Design the post that holds up one rear corner of a truck's thin polycarbonate shell. The driver lifts the shell off after every run, so it is held by a spring clip of 1.2 mm wire pushed across the post above the shell.

Measure heights from the seat below the post. The seat is a 4 mm plate with a 3.4 mm hole, and an M3 x 10 thread-forming screw comes up through it. The shell is about 1 mm thick, has a 6 mm hole, and should rest just under 6 mm above the seat. The post may stand up to 15 mm high.

In a roll-over the shell presses down with 25 N, and it mustn't crack round the hole. The track is wet and dirty. We need 6,000 a year, two per truck.

A thin shell cracks where its load is concentrated, so the post has a 15 mm pad under it: once the shell has bent onto the pad's slight slope, 25 N over about 150 mm² is 0.17 MPa. The pad is 1.2 mm thick at the rim and rises gently to 5.8 mm above the seat.

Above the pad the post tapers from 5.6 to 4.4 mm and ends in a dome at 12.2 mm, so a 6 mm hole finds its way on. The clip hole is 1.3 mm, centred at 8.7 mm. That leaves 2.2 mm between pad and clip for a 1 mm shell and some dirt.

The foot is 6 mm across with a 2.5 mm pilot hole 6.6 mm deep, for the 6 mm of screw that comes through the seat. The thread forms directly in the plastic, so no insert is needed.

It is moulded in PA6-GF30, with the clip hole made by a side pin.

The part in FreeCAD (millimetres):

```python
"""Rear body post."""

from math import sqrt
import FreeCAD as App
import Part
from FreeCAD import Vector

PILOT = 2.5
POST_BASE, CLIP_Z = 4, 8.7

pad = 15

z = POST_BASE
dome = 2.2
points = [(0, 0), (3, 0), (3.1, z), (pad / 2, z), (pad / 2, z + 1.2), (2.8, z + 1.8), (2.3, z + 2.5), (dome, z + 6)]
outline = [Vector(px, 0, pz) for px, pz in points]
top = Vector(0, 0, z + 6 + dome)
arc = Part.Arc(outline[-1], Vector(dome / sqrt(2), 0, z + 6 + dome / sqrt(2)), top)
profile = Part.Wire(
    Part.makePolygon(outline).Edges
    + [arc.toShape(), Part.LineSegment(top, outline[0]).toShape()]
)
post = Part.Face(profile).revolve(Vector(0, 0, 0), Vector(0, 0, 1), 360)

pilot_hole = Part.makeCylinder(PILOT / 2, z + 2.6)
clip_hole = Part.makeCylinder(1.3 / 2, 6, Vector(0, -3, CLIP_Z), Vector(0, 1, 0))  # for the body clip

result = post.cut(pilot_hole).cut(clip_hole)
Part.show(result)
```
